Design the short duct between a horizontal vacuum drum and the pump hanging under it. Twenty a year.

All heights are measured down from the drum's axis. The drum is 203.2 outside and 193.6 inside, with a 154.3 hole in its underside for the duct. At the bottom the duct enters the pump flange's socket, 154.3 across and 8 deep, whose floor is at 162. At 122 a throttle shaft crosses the duct, square to the drum's axis. It runs in two bosses of 24 diameter, one in each side, and turns a disc of 146 diameter inside. Gas flow wants a bore of 150.

The pump weighs about 250 N. With vacuum inside, air presses on the duct all round at 1 bar and pushes the pump upward with 1.9 kN. All joints are welded.

The bore and the sockets leave 2 mm for the wall, so I check that it is enough. Air gives 0.1 × 77 / 2 = 3.9 MPa round the tube, and the pump's upward push adds 1900 / 955 = 2 MPa along it. Even tripled beside the shaft holes, that is slight for 304L. Pressed from outside, a thin tube can also buckle. Even a long one, without drum and flange to keep it round, would stand 2 × 193,000 / 0.91 × (2 / 152)³ = 0.97 MPa, over nine times the air's 0.1.

So it is a length of 154 × 2 tube, sawn, with its lower end square at 162. The upper end is coped to the drum's 193.6 bore, so that it finishes flush inside and leaves no lip in the gas flow. That makes the tube 103 long at its sides and 65 at its shortest.

One cross hole of 24.2 at 122 goes through both walls for the bosses. Cut in one pass, the two openings line up for the shaft.

The model, in OpenSCAD:

```openscad
// Pump neck.

$fn = 360;

PUMP_BORE = 150;
RISER_D = 154;
DRUM_D = 203.2;
DRUM_WALL = 4.8;
DRUM_Z = 790;
CRYO_Z = 620;
THROTTLE_Z = 668;

DRUM_BORE = DRUM_D - 2 * DRUM_WALL;
ISO_SOCKET = 8;
THROTTLE_BOSS_D = 24;

eps = 1;

// Drawn upside down, standing on the drum's bore: z = 0 is the drum's axis, and z runs down from it.
module coped_tube(length) {
    difference() {
        cylinder(d = RISER_D, h = length);
        translate([0, 0, -eps])
            cylinder(d = PUMP_BORE, h = length + 2 * eps);
        rotate([0, 90, 0])
            cylinder(d = DRUM_BORE, h = 2 * RISER_D, center = true);
    }
}

module pump_neck() {
    difference() {
        coped_tube(DRUM_Z - CRYO_Z - ISO_SOCKET);
        translate([0, 0, DRUM_Z - THROTTLE_Z])
            rotate([90, 0, 0])
                cylinder(d = THROTTLE_BOSS_D + 0.2, h = 2 * RISER_D, center = true);
    }
}

pump_neck();
```
